In a helicopter's drive, centrifugal shoes on the engine shaft grip this part from inside and turn it at up to 6,300 rpm. The clutch can pass 80 N m before it slips, and slipping makes heat.

Distances run from the open end:
- 0 to 20: a friction lining, 103.9 outside and 100 inside, is bonded in.
- 0 to 18: shoes, 99.5 across at rest; their hub, 28 across, reaches to 20.
- 20 to 27: ball bearing 25 × 37 × 7 on the engine shaft, which carries this part.
- From 28: a rubber coupling disc. It is driven by three 8 × 20 mm dowels at 120° on a radius of 34, which stand out to 40.

250 a year.

The part is a cup: a rim for the lining and an end wall for bearing and dowels. C45 takes the heat of a slipping clutch and keeps its fit on the bearing. All faces that must run true are round, so it is turned in two chuckings; the dowel holes are reamed on the mill, and the whole is blackened.

The end wall is 7 thick, the bearing's full width. It also holds 7 mm of each dowel. At 80 N m a dowel pushes with 80 / (3 × 0.034) = 784 N, which spread evenly is 784 / (8 × 7) = 14 MPa on the hole. But it pushes at the middle of the disc, 10.5 mm beyond the middle of the hole, and that lever adds 6 × 784 × 10.5 / (8 × 7²) = 126 MPa at the hole's ends. C45 bears the 140 MPa: it yields at about 275.

The rim is bored 104, which leaves 0.05 a side for adhesive, and is 109 outside. Its own spin loads the 2.5 mm wall with only about 10 MPa. The shoes load it more: 80 N m at a radius of 50 takes 1,600 N of friction, so at a coefficient of 0.3 each of the two shoes pushes with 1,600 / (2 × 0.3) = 2,667 N. The wall takes that in two sections of 20 × 2.5, at no more than 27 MPa. Together that is 37 MPa of pull round the rim. Two shoes would also push a bare ring oval. The end wall holds this one round, so the rim bends where it meets that wall, by about 1.8 × 37 = 67 MPa. C45 bears that easily too. The cup is 20 deep inside, so the shoes clear its floor by 2 mm.

The model, in build123d:

```python
"""Clutch drum. Z runs along the engine shaft from the middle of the engine: the open end is at z = 83, the outer face of the end wall at z = 110."""

import math
from build123d import *

def spot(axis, u, v, w):
    """The point w along an axis, at (u, v) on the other two in the order x, y, z."""
    return Vector({"x": (w, u, v), "y": (u, w, v), "z": (u, v, w)}[axis])


def polar(r, degrees, centre=(0, 0)):
    return centre[0] + r * math.cos(math.radians(degrees)), centre[1] + r * math.sin(math.radians(degrees))


def ring_of(r, count, first=0, centre=(0, 0)):
    return [polar(r, first + 360 * k / count, centre) for k in range(count)]


SEAT = 0.01
COUPLING_R = 34
CLUTCH_D = 100
CLUTCH_Y = (83, 101, 103, 110)
CUT = Mode.SUBTRACT


def path(points, radii, closed=False):
    """Straights through the points, with an arc at each corner that has a radius."""
    runs = []
    for k, (p, r) in enumerate(zip(points, radii)):
        if not r or not closed and k in (0, len(points) - 1):
            runs.append((p,))
            continue
        a, b = (points[k - 1] - p).normalized(), (points[(k + 1) % len(points)] - p).normalized()
        half = math.radians(a.get_angle(b)) / 2
        runs.append((p + a * (r / math.tan(half)), p + (a + b).normalized() * (r / math.sin(half) - r), p + b * (r / math.tan(half))))
    edges = []
    for run, following in zip(runs, runs[1:] + runs[:1] * closed):
        if len(run) == 3:
            edges.append(Edge.make_three_point_arc(*run))
        if (following[0] - run[-1]).length > 1e-5:
            edges.append(Edge.make_line(run[-1], following[0]))
    return Wire(edges)


def barrel(axis, d, w0, w1, spots=((0, 0),), mode=Mode.ADD):
    add([Solid.make_cylinder(d / 2, abs(w1 - w0), Plane(spot(axis, u, v, min(w0, w1)), z_dir=spot(axis, 0, 0, 1))) for u, v in spots], mode=mode)


def holes(axis, d, w0, w1, spots=((0, 0),)):
    barrel(axis, d, w0, w1, spots, CUT)


def turned(axis, profile, centre=(0, 0), mode=Mode.ADD):
    """Revolves a closed profile of (diameter, place along the axis); a third number chamfers that corner, or rounds it if negative."""
    corners = []
    for k, p in enumerate(profile):
        here, size = Vector(p[0] / 2, p[1]), p[2] if len(p) > 2 else 0
        if size > 0:
            near = [here + (Vector(q[0] / 2, q[1]) - here).normalized() * size for q in (profile[k - 1], profile[(k + 1) % len(profile)])]
            corners += [(q.X, q.Y, 0) for q in near]
        else:
            corners.append((here.X, here.Y, -size))
    face = Face(path([spot(axis, centre[0] + r, centre[1], w) for r, w, _ in corners], [c[2] for c in corners], True))
    revolve(face, Axis(spot(axis, *centre, 0), spot(axis, 0, 0, 1)), mode=mode)


y0, y1, y2, y3 = CLUTCH_Y
with BuildPart() as drum:
    turned("z", [(CLUTCH_D + 4, y0), (CLUTCH_D + 9, y0, 0.5), (CLUTCH_D + 9, y3, 1), (37 - SEAT, y3, 0.3), (37 - SEAT, y2), (CLUTCH_D + 4, y2)])
    holes("z", 8, y2, y3, ring_of(COUPLING_R, 3))

result = drum.part
```
